- Holds a toy drone's nose camera and lets a finger tilt it from level to straight down.
- Datum: tilt axis (x) at mid-width; z is the line of sight, y up when level. Sizes in mm.
- Side supports: inner faces x ±9.5, bores 2.7 x 2.8 deep. Each has a 3.8 x 1.0 seat for a rubber ring, 2.5 inside with 0.8 cord.
- Two stop faces in each support, placed here with the camera level: one at z 1.11, from y -2 to -5.1; one at y 1.11, from z -2 to -5.1. They must meet the housing at both ends of 90°.
- Camera module: 6 x 6 x 2.6, lens 4 x 4, inserted from behind, ribbon at the back.
- Front bezel: 17.4 x 6.6, back face z 6.5, with spigots 1.3 long, 15.2 x 4.4 overall.
- Rear cover: meets at z -2.2, spigot 16.2 x 6.2 x 1.4.
- Body 6.5 above the axis and, at axle height, 5.75 behind it.
- Light knocks. One per drone, 200,000 drones yearly.

Everything turns about one axis, so the body is a barrel of 4.9 mm radius, which clears the drone above and behind at any angle. It is moulded in ABS, drawn along the line of sight and parted through the axles.

- The barrel is 18.6 mm long, 0.2 mm short of each support.
- Stub axles 2.5 mm across carry the rubber rings. Each ring measures 4.1 mm over its cord and is squeezed into the 3.8 mm seat, which gives the friction that holds the view.
- An oval pin at each end, 3.7 mm from the axis, meets the stop faces after 90°.
- A snout tapers from the barrel to the bezel's 17.4 x 6.6 mm outline.
- The module comes in from behind and rests on a shoulder: the bay is 6.4 mm high, the mouth ahead of it 4.6 mm. Short ribs centre it sideways.

The model, in CadQuery:

```python
"""Camera housing."""

import cadquery as cq

WALL = 1.0
DRAFT, RIB_DRAFT = 1.0, 0.6
BARREL_R, BARREL_L, FACE_W, FACE_H, FACE_R, FACE_Z = 4.9, 18.6, 17.4, 6.6, 1.8, 7.8
SNOUT_ROOT = (18.2, 9.1, 2.4, 1.6)          # where the snout leaves the barrel: width, height, corner radius and z
BEZEL_T = 1.3
BACK_Z = -2.2
BAY_W = 16.4
BAY_H = 6.4
MODULE_W = 6.0
MODULE_H = 2.6
MODULE_SEAT = 2.2
AXLE_D = 2.5
AXLE_L = 2.7
STOP_PIN, STOP_PIN_R, STOP_PIN_L = (0.6, 1.1), 3.7, 1.5


def oblong(width, height, radius):
    return cq.Sketch().rect(width, height).vertices().fillet(radius)


def pocket(width, height, radius, z0, z1):
    """A pocket that narrows from z0 up to z1."""
    return (
        cq.Workplane("XY", origin=(0, 0, z0))
        .placeSketch(oblong(width, height, radius))
        .extrude(z1 - z0, taper=RIB_DRAFT)
    )


SNOUT_Z = FACE_Z - BEZEL_T
MOUTH_W, MOUTH_H, MOUTH_R = FACE_W - 2 * WALL, FACE_H - 2 * WALL, FACE_R - WALL


def barrel(radius, length):
    drum = cq.Workplane("YZ").circle(radius).extrude(length, both=True)
    ends = cq.Workplane("XY").rect(length, 4 * radius).extrude(2 * radius, taper=DRAFT)
    return drum.intersect(ends).mirror("XY", union=True)


width, height, corner, root = SNOUT_ROOT
snout = (
    cq.Workplane("XY")
    .placeSketch(
        oblong(width, height, corner).moved(cq.Location(cq.Vector(0, 0, root))),
        oblong(FACE_W, FACE_H, FACE_R).moved(cq.Location(cq.Vector(0, 0, SNOUT_Z))),
    )
    .loft()
)

# stub axles
axles = (
    cq.Workplane("YZ")
    .circle(AXLE_D / 2)
    .extrude(BARREL_L / 2 + AXLE_L, both=True)
    .faces("<X or >X")
    .edges()
    .chamfer(0.3)
)

# stop pins
pins = (
    cq.Workplane("YZ")
    .center(-STOP_PIN_R, 0)
    .ellipse(*STOP_PIN)
    .extrude(BARREL_L / 2 + STOP_PIN_L, both=True)
)

# ribs beside the module
rib_y0, rib_y1 = MOUTH_H / 2 + 0.05, BAY_H / 2 + 0.2
rib_z0, rib_z1 = MODULE_SEAT + 0.1, MODULE_SEAT - MODULE_H + 0.4
ribs = (
    cq.Workplane(cq.Plane(origin=(0, 0, rib_z0), xDir=(1, 0, 0), normal=(0, 0, -1)))
    .rarray(MODULE_W + 0.2 + WALL, rib_y0 + rib_y1, 2, 2)
    .rect(WALL, rib_y1 - rib_y0)
    .extrude(rib_z0 - rib_z1, taper=RIB_DRAFT)
)

above_back = cq.Workplane("XY", origin=(0, 0, BACK_Z)).box(
    2 * BARREL_L, 4 * BARREL_R, 4 * BARREL_R, centered=(True, True, False)
)

housing = (
    barrel(BARREL_R, BARREL_L)
    .intersect(above_back)
    .union(snout)
    .union(axles)
    .union(pins)
    .cut(pocket(BAY_W, BAY_H, 0.6, BACK_Z, MODULE_SEAT))
    .cut(pocket(MOUTH_W, MOUTH_H, MOUTH_R, MODULE_SEAT, SNOUT_Z))
    .union(ribs)
)

result = housing
```
